- One on each side of a lifting boom; together they take the lift cylinder's push. They also carry the bar by which a crane lifts the whole machine.
- Datum: the boom's pivot axis, with distances along the boom and square to it.
- Boom tube: 100 mm wide, its underside 115 mm and its top 275 mm above the datum.
- Cylinder pin: 40 mm, at 435 along and 25 below. The cylinder's eye is 99 mm wide.
- Crane bar: 25 mm round, at 440 along and 340 above.
- A cable tray is welded to the outer face, 108 mm above the datum.
- The cylinder pushes with up to 69 kN. The machine weighs 1,750 kg.
- Weather-exposed; 400 a year.

Both loads act in the plane of the tube's side, so a single plate can run from the cylinder pin, past the tube, to the crane bar. It is laser-cut from 12 mm S355 and welded to the tube.

Half the cylinder's push, 34.6 kN, bears on the pin hole with 34,600 / (40 x 12) = 72 MPa. The eye has a radius of 42 mm, which leaves 44 x 12 mm beside the hole, or 66 MPa. This hole is reamed in line with its partner's after welding.

Over the tube the plate widens to 205 mm, to spread the load into the tube's wall; it has a 110 x 50 mm window there. At the top, a 25.4 mm hole takes the crane bar. Each lug carries 8.6 kN there, only 17 MPa beside the hole.

The model, in FreeCAD:

```python
"""Lift lug."""

from math import asin, atan2, cos, degrees, dist, radians, sin

import FreeCAD as App
import Part
from FreeCAD import Vector

LUG_T = 12
LIFT_EYE = (435, -25)
LIFTING_EYE = (440, 340)
BIG_PIN = 40


def polar(r, angle, centre=(0, 0)):
    return Vector(centre[0] + r * cos(radians(angle)), centre[1] + r * sin(radians(angle)), 0)


def bearing_to(a, b):
    return degrees(atan2(b[1] - a[1], b[0] - a[0]))


def wrap(*circles):
    """An outline drawn anticlockwise round circles (x, y, r): r = 0 is a corner, r < 0 a hollow."""
    normals = [bearing_to(a, b) - 90 + degrees(asin((a[2] - b[2]) / dist(a[:2], b[:2]))) for a, b in zip(circles, circles[1:] + circles[:1])]
    edges = []
    for k, c in enumerate(circles):
        start, end, after = normals[k - 1], normals[k], circles[(k + 1) % len(circles)]
        if c[2]:
            sweep = (end - start) % 360 if c[2] > 0 else -((start - end) % 360)
            edges.append(Part.Arc(*[polar(c[2], start + sweep * f, c) for f in (0, 0.5, 1)]).toShape())
        edges.append(Part.LineSegment(polar(c[2], end, c), polar(after[2], end, after)).toShape())
    return Part.Face(Part.Wire(edges))


def oblong(w, h, r=0, centre=(0, 0)):
    return wrap(*[(centre[0] + i * (w / 2 - r), centre[1] + j * (h / 2 - r), r) for i, j in ((-1, -1), (1, -1), (1, 1), (-1, 1))])


def plate(outline, t, holes=(), cuts=()):
    """Flat work from z = 0 to t, with round holes (x, y, d) and other cut-outs."""
    p = outline.extrude(Vector(0, 0, t))
    for x, y, d in holes:
        p = p.cut(Part.makeCylinder(d / 2, t, Vector(x, y, 0)))
    for cut in cuts:
        p = p.cut(cut.extrude(Vector(0, 0, t)))
    return p


outline = wrap((*LIFT_EYE, 42), (535, 150, 20), (535, 255, 20), (*LIFTING_EYE, 34), (370, 255, 20), (370, 150, 20))

result = plate(outline, LUG_T, [(*LIFT_EYE, BIG_PIN), (*LIFTING_EYE, 25.4)], [oblong(110, 50, 24, (455, 210))])
Part.show(result)
```
